Four of these hold a motor housing together from end to end, 12,000 a year. Measured from the face under the head, each passes a spring washer 2 thick and 12.7 across, an aluminium end plate of 6 and an aluminium frame of 136, the last two with 9 mm holes. It then enters a blind M8 thread in a cast aluminium flange, with 13 mm of full thread.

Each should pull about 9.4 kN when tightened. The housing then warms from 20 to 100 °C, and the bolt warms with it. The heads are exposed to spray and have to be reached straight from behind. The bolt must never touch the bottom of its hole.

The stack is 2 + 6 + 136 = 144 mm. A length of 155 puts 11 mm into the flange and stops 2 short of the end of the full thread. That length isn't stocked, but at 12,000 a year cold heading and thread rolling from wire suit it well.

Heat matters more than the first tightening. Over 80 K the aluminium grows about 0.13 mm more than the bolt, which can add up to 9 kN. The total of some 18 kN on the 36.6 mm² of an M8 thread is about 500 MPa. Boron steel 23MnB4 hardened to class 10.9 yields near 940, so it stays elastic.

The head is a normal M8 socket head, 13 across and 8 high with a 6 mm key, so a straight key reaches it from behind. Zinc flake and paint protect it.

CAD program (build123d, mm):

```python
"""Through bolt. A socket head as ISO 4762, in a length that isn't stocked: it ends blind in the flange."""

import math
from build123d import *

PITCH = {3: 0.5, 4: 0.7, 5: 0.8, 6: 1, 8: 1.25, 10: 1.5}
SOCKET_HEADS, SOCKET_DEPTH = {3: (5.5, 2.5), 4: (7, 3), 5: (8.5, 4), 8: (13, 6)}, 0.55  # head and key; depth in diameters
BOLT_M = 8
BOLT_L = 155


def chamfered(points):
    """Breaks each corner that is given as (r, z, chamfer)."""
    out = []
    for k, (r, z, *size) in enumerate(points):
        if not size:
            out.append((r, z))
            continue
        for r1, z1, *_ in (points[k - 1], points[(k + 1) % len(points)]):
            share = size[0] / math.hypot(r1 - r, z1 - z)
            out.append((r + (r1 - r) * share, z + (z1 - z) * share))
    return out


def outline(points, plane=Plane.XY):
    """A polygon; a corner that is given as (x, y, radius) is rounded."""
    with BuildSketch(plane) as sketch:
        with BuildLine():
            Polyline(*[p[:2] for p in points], close=True)
        make_face()
        for x, y, radius in (p for p in points if len(p) == 3):
            fillet(sketch.vertices().sort_by_distance((x, y, 0))[0], radius)
    return sketch.sketch


def section(points):
    """Half the section of a round piece, as (r, z)."""
    return outline(points, Plane.XZ)


m = BOLT_M
length = BOLT_L

head, key = SOCKET_HEADS[m]
with BuildPart() as screw:
    revolve(section(chamfered([(0, -length), (m / 2, -length, PITCH[m] / 2), (m / 2, 0), (head / 2, 0), (head / 2, m, m / 12), (0, m)])), axis=Axis.Z)
    with BuildSketch(Plane.XY.offset(m)):
        RegularPolygon(key / 2, 6, major_radius=False)
    extrude(amount=-SOCKET_DEPTH * m, mode=Mode.SUBTRACT)

result = screw.part
```
